- Holds a plug-in card in a server's full-height PCIe slot, earths it, and lets its cooling air out through the rear wall.
- Datum: outer face, centreline, lower tip.
- Chassis: the plate is 18.42 mm wide and lies on the wall either side of an opening about 12 mm wide. A slit takes a 10.2 mm tongue. The top seat is at 120.02 mm; its screw, in a 4.42 mm slot, is 5.08 mm outward and 9.21 mm towards the card's back. A 3.05 mm notch sits 3.5 mm to the same side.
- Card: 1.57 mm thick, its back face 8.35 mm from the centreline. Two 3.2 mm holes for M3 screws, driven from the front, are 9.15 mm inward at heights 24.51 and 78.41 mm. Nothing may stand over 2.67 mm behind the card.
- Load: up to 137 N towards the wall at one hole.
- Indoor air, 55 °C.
- 100,000 a year.

At 100,000 a year a progressive die pays, so everything comes from one 0.86 mm sheet of DC01 steel. Nickel plating keeps the earthing contact sound.

Two ears, 6.5 mm wide, fold inward to lie on the card's back. The sheet alone would give the M3 screws under two turns of thread. Drawn collars 0.7 mm high bring it to 1.56 mm, three turns, without loose nuts. A 4 mm screw then ends nominally 2.43 mm behind the card, 0.24 mm inside the limit. The ears stand at the plate's edge, over the chassis wall, so the 137 N goes almost straight into it.

The 189 vents are 1.5 mm squares turned by 45° in staggered rows. This leaves even webs of 0.87 mm, about one sheet thickness, and 390 mm² open. The field is 11.7 mm wide, to suit the opening.

So much piercing weakens the plate, so the edge away from the card folds into a rib, 3.4 mm high and 5.7 mm around mid-length. Small reliefs at the ends of the ears and rib keep the bends from tearing.

The model, in CadQuery:

```python
"""Bracket."""

import cadquery as cq
from math import copysign, cos, radians, sin, sqrt, tan

SCREW_X, SCREW_YS = 7.25, (9.35, 63.25)
SHEET, BEND_R, CORNER_R, RELIEF = 0.86, 0.5, 0.45, 1
BRACKET_W, BRACKET_H, BRACKET_GAP, BRACKET_DROP = 18.42, 120.02, 1.9, 15.16
TONGUE_W, TONGUE_L, TONGUE_KINK = 10.2, 7.27, 5
TOP_L, TOP_NEAR, TOP_FAR, SHOULDER_Y = 11.43, -6.67, 12.38, 114
SLOT_W, SLOT_OUT = 4.42, 5.08
NOTCH_X, NOTCH_W, NOTCH_DEPTH = 3.5, 3.05, 4.3
RIB_YS, RIB_H, LIP_YS, LIP_H = (28.5, 95), 3.4, (39.5, 75), 5.7
EAR_W, EAR_END, THREAD, COLLAR_H = 6.5, 3.6, 3, 0.7  # the ears' ends, and roll-tapped collars that give three turns of thread
VENT, VENT_PITCH, VENT_ROW = 1.5, 3.3, 1.7
VENT_FIELDS = [(12.5, 42), (95.8, 12)]  # lowest row, rows


def rounded(workplane, corners):
    """A closed outline from corners (x, y, radius), the first of them sharp."""
    outline = workplane.moveTo(*corners[0][:2])
    for before, (x, y, r), after in zip(corners, corners[1:], corners[2:] + corners[:1]):
        if r == 0:
            outline = outline.lineTo(x, y)
            continue
        corner = cq.Vector(x, y)
        back = (cq.Vector(*before[:2]) - corner).normalized()
        ahead = (cq.Vector(*after[:2]) - corner).normalized()
        half = back.getAngle(ahead) / 2
        start, end = corner + back * (r / tan(half)), corner + ahead * (r / tan(half))
        middle = corner + (back + ahead).normalized() * (r / sin(half) - r)
        outline = outline.lineTo(start.x, start.y).threePointArc((middle.x, middle.y), (end.x, end.y))
    return outline.close()


BEND = SHEET + BEND_R
HALF, ROOT = BRACKET_W / 2, BRACKET_W / 2 - BEND
EAR_OUT = BRACKET_GAP + SCREW_X - BEND


def tongue_fold():
    y, reach = TONGUE_L - RELIEF, TONGUE_L - RELIEF - BEND * radians(TONGUE_KINK)
    return (-TONGUE_W / 2, y), (TONGUE_W / 2, y), -TONGUE_KINK, [(0, reach, 2), (TONGUE_W, reach, 2)], []


def ear_fold(screw_y):
    y, reach = screw_y + BRACKET_DROP, EAR_OUT + EAR_END
    return (ROOT, y - EAR_W / 2), (ROOT, y + EAR_W / 2), 90, [(0, reach, 2), (EAR_W, reach, 2)], [(EAR_W / 2, EAR_OUT)]


def top_fold():
    y, width, reach, slot = BRACKET_H - BEND_R, TOP_FAR - TOP_NEAR, TOP_L - BEND, SLOT_OUT - BEND_R
    slot_end, notch, r = TOP_FAR - HALF + SLOT_W / 2, TOP_FAR - NOTCH_X, CORNER_R
    screw_slot = [(0, slot - SLOT_W / 2, r), (slot_end, slot - SLOT_W / 2, 2.2), (slot_end, slot + SLOT_W / 2, 2.2), (0, slot + SLOT_W / 2, r)]
    key_notch = [(notch - NOTCH_W / 2, reach, r), (notch - NOTCH_W / 2, reach - NOTCH_DEPTH, 1), (notch + NOTCH_W / 2, reach - NOTCH_DEPTH, 1), (notch + NOTCH_W / 2, reach, r)]
    return (TOP_FAR, y), (TOP_NEAR, y), -90, [*screw_slot, (0, reach, 1.5), *key_notch, (width, reach, r)], []


def rib_fold():
    low, high, r = RIB_H - BEND, LIP_H - BEND, CORNER_R
    end, lip0, lip1 = (RIB_YS[1] - y for y in (RIB_YS[0], LIP_YS[1], LIP_YS[0]))
    return (-ROOT, RIB_YS[1]), (-ROOT, RIB_YS[0]), 90, [(0, low, r), (lip0, low, r), (lip0, high, r), (lip1, high, r), (lip1, low, r), (end, low, r)], []


def bracket_edge():
    """The plate's whole outline, anticlockwise: corners, and folds in their places."""
    def relieved(fold):
        (x, y0), (_, y1) = fold[:2]
        edge, deep, step, r = copysign(HALF, x), x - copysign(0.6, x), copysign(RELIEF, x), CORNER_R
        return [(edge, y0 - step, r), (deep, y0 - step, r), (deep, y0, r), fold, (deep, y1, r), (deep, y1 + step, r), (edge, y1 + step, r)]

    taper = TONGUE_L + HALF - TONGUE_W / 2
    return [tongue_fold(), (TONGUE_W / 2, TONGUE_L, 1), (HALF, taper, 1), *[c for y in SCREW_YS for c in relieved(ear_fold(y))],
            (HALF, SHOULDER_Y, 1), (TOP_FAR, SHOULDER_Y + TOP_FAR - HALF, 1), top_fold(), (TOP_NEAR, SHOULDER_Y + HALF + TOP_NEAR, 1), (-HALF, SHOULDER_Y, 1),
            *relieved(rib_fold()), (-HALF, taper, 1), (-TONGUE_W / 2, TONGUE_L, 1)]


def vent_places(holes):
    """The middles of the vents in the rows of three, or in the rows of four."""
    return [((k - (holes - 1) / 2) * VENT_PITCH, y + row * VENT_ROW) for y, rows in VENT_FIELDS for row in range(4 - holes, rows, 2) for k in range(holes)]


folds = [c for c in bracket_edge() if len(c) > 3]
plate = [p for c in bracket_edge() for p in ([(*c[0], 0), (*c[1], 0)] if len(c) > 3 else [c])]
bracket = rounded(cq.Workplane("XY"), plate).extrude(SHEET)

for start, end, angle, corners, collars in folds:
    run = cq.Vector(*start) - cq.Vector(*end)
    along, width = run.normalized(), run.Length
    root = cq.Plane(origin=(*start, 0), xDir=along, normal=(0, 0, 1))  # y points out of the plate
    axis_z = BEND if angle > 0 else -BEND_R
    bend = (
        cq.Workplane(cq.Plane(origin=(*start, 0), xDir=-along, normal=root.yDir))
        .rect(width, SHEET, centered=False)
        .revolve(abs(angle), (0, axis_z), (-copysign(1, angle), axis_z))
    )
    flange = cq.Workplane(root).transformed(
        rotate=(angle, 0, 0),
        offset=(0, axis_z * sin(radians(angle)), axis_z * (1 - cos(radians(angle)))),
    )
    leaf = rounded(flange, [(-u, v, r) for u, v, r in [(0, 0, 0), *corners, (width, 0, 0)]]).extrude(SHEET)
    bracket = bracket.union(bend).union(leaf)
    for u, v in collars:
        collar = flange.moveTo(-u, v).circle((THREAD + SHEET) / 2).extrude(-COLLAR_H)
        bore = flange.moveTo(-u, v).circle(THREAD / 2).extrude(SHEET, both=True)
        bracket = bracket.union(collar).cut(bore)

vents = (
    cq.Workplane("XY")
    .pushPoints(vent_places(3) + vent_places(4))
    .polygon(4, VENT * sqrt(2))
    .extrude(SHEET)
    .edges("|Z")
    .fillet(CORNER_R)
)

result = bracket.cut(vents)
```
